A drone's flight pack, 142 × 88 × 21 mm and about 0.5 kg, lies flat on this part under the hub. From the pack's centre, four pillars with M3 threads come down at (±12.5, ±50) mm; two straps, 12 mm wide and 1 mm thick, pass round the pack's ends at y = ±36 mm; and a 2 mm upright stop plate stands 0.2 mm off the end at x = 71 mm, on a tenon 6 mm wide that flares to 8.4 at its root. The landing legs' top edges, at x = ±45 to ±69 mm and y = ±15 to ±17 mm, lie 6 mm below the pack and rise 3.3 mm in a hard touchdown, and 300 are needed a year for dry weather.

Only 6 − 3.3 = 2.7 mm is free between the pack and the risen legs. A plate 1.5 mm thick leaves 1.2 mm. Phenolic laminate routed from sheet is flat, light and does not conduct if the pack's skin is damaged.

The shelf measures 153 × 94 mm, so it reaches past the pack all round and shields the soft cells from the legs. Two tabs reach out to y = ±55 mm for the pillars' screws.

Slots 2.4 mm wide stand just outside the pack's ends, centred at x = ±72.2 mm. Four of them, 14.4 mm long, take the straps, so these pull straight down on the pack. A fifth, 9.8 mm long, takes the stop's tenon with its rounded roots. It is at one end only, since the pack slides in from the other.

Four windows of 30 × 28 mm save weight and leave 10 mm ribs between them. They end at x = ±35 mm, so the plate is solid over the legs' top edges.

CAD program (CadQuery, mm):

```python
"""Battery shelf."""

import cadquery as cq

M3_CLEAR = 3.2
INSIDE_R = 1.2  # least inside corner of a routed plate
FRAME_T = 1.5
BATTERY = (142, 88, 21)
CAGE_POST = (12.5, 50)
SHELF = (153, 94)  # it covers the whole pack
SLOT_W = 2 * INSIDE_R
SLOT_X = (BATTERY[0] + SLOT_W) / 2  # the stop and the straps pass the shelf at the pack's ends
STRAP_Y = 36
STRAP_W = 12
STOP_SLOT = 9.8


def mirrored(half):
    """The corners of a symmetric outline from those of its right half."""
    return half + [(-x, y) for x, y in reversed(half) if x]


def quad(x, y):
    return [(i * x, j * y) for j in (-1, 1) for i in (-1, 1)]


def at_neck(edge):
    """Whether an upright edge is an inside corner of the outline."""
    return abs(abs(edge.Center().x) - 20) < 0.1


tip, side, end = SHELF[0] / 2, SHELF[1] / 2, CAGE_POST[1] + 5
windows = (
    cq.Workplane("XY")
    .rarray(40, 38, 2, 2)
    .rect(30, 28)
    .extrude(FRAME_T)
    .edges("|Z")
    .fillet(6)
)
shelf = (
    cq.Workplane("XY")
    .polyline(mirrored([(18, end), (20, side), (tip, side), (tip, -side), (20, -side), (18, -end)]))
    .close()
    .extrude(FRAME_T)
    .edges("|Z")
    .filter(lambda e: not at_neck(e))
    .fillet(4)
    .edges("|Z")
    .filter(at_neck)
    .fillet(2)
    .cut(windows)
)
shelf = (
    shelf.faces(">Z")
    .workplane(origin=(0, 0, 0))
    .pushPoints(quad(*CAGE_POST))
    .hole(M3_CLEAR)
    .pushPoints(quad(SLOT_X, STRAP_Y))
    .slot2D(STRAP_W + SLOT_W, SLOT_W, 90)
    .cutThruAll()
    .pushPoints([(SLOT_X, 0)])
    .slot2D(STOP_SLOT, SLOT_W, 90)
    .cutThruAll()
)

result = shelf
```
